- Job: close the filler neck of a coolant tank on top of a bench chiller. The user unscrews it by hand, without tools, to fill and top up.
- Neck, measured down from its lip: outside diameter 36 mm, bore 30 mm, thread 36 × 3 over the first 11 mm, then plain. A gasket and a 42 mm bead begin at 21.4 mm and must not be touched.
- Seal: a flat EPDM disc, 36.6 mm across and 2 mm thick, squeezed 0.4 mm on the lip. It must come away with this part and not drop out.
- The tank has no vent, and neither may this part have one. Pressure may reach an estimated 0.25 bar, still to be tested.
- It meets distilled water, plain or with 20% inhibited glycol, at 5 to 45 °C, and wet hands.
- Quantity: 2,000 a year.

Polypropylene bears water and glycol, and injection moulding gives thread and grip in one shot. The core unscrews, so the thread isn't dragged over it.

From the top down there is a 2 mm roof, 2 mm for the sealing disc and 8 mm of working thread, which is 8 / 3 = 2.7 turns. Pressure lifts the cap with at most 0.025 × π × 18² = 25 N, little for that thread. The disc is 0.6 mm larger than the 36 mm bore, so it stays in when pressed home.

Below the thread a plain skirt of 37 to 37.4 mm bore clears the neck and makes the cap 24 mm high, enough for the fingers. With the disc squeezed, its edge stops 20.4 mm below the lip, 1 mm short of the gasket, so the cap tightens on its seal.

Sixty ribs, about 0.5 mm proud, give wet fingers a hold. They taper upward, and the outside has 1° of draft, so both leave the mould freely. The walls are 2 to 2.6 mm, even enough to cool alike.

The model, in CadQuery:

```python
"""Cap. z = 0 is its open lower edge, 20.4 mm below the neck's lip when closed; z runs up to the roof."""

from math import radians, tan
import cadquery as cq

CAP_D = 42
CAP_H = 24
CAP_RIBS = 60
NECK_D = 36
NECK_THREAD = 8
NECK_PLAY = 0.5
CAP_TOP = 2
LINER_T = 2


def turned(*profile):
    """The (radius, z) outline revolved about z."""
    return cq.Workplane("XZ").polyline(profile).close().revolve(360, (0, 0, 0), (0, 1, 0))


def cap_room():
    r, deep = NECK_D / 2, CAP_H - CAP_TOP
    skirt = deep - LINER_T - NECK_THREAD
    return turned((0, 0), (r + NECK_PLAY + 0.2, 0), (r + NECK_PLAY, skirt), (r, skirt), (r, deep), (0, deep))


r = CAP_D / 2 - 0.2
body = turned((0, 0), (r, 0), (r - CAP_H * tan(radians(1)), CAP_H), (0, CAP_H)).edges(">Z").fillet(1.5)
rib = cq.Solid.makeCone(0.7, 0.4, CAP_H - 2)
ribs = cq.Workplane("XY").polarArray(r - 0.2, 3, 360, CAP_RIBS).eachpoint(lambda loc: rib.moved(loc))

result = body.union(ribs).cut(cap_room())
```
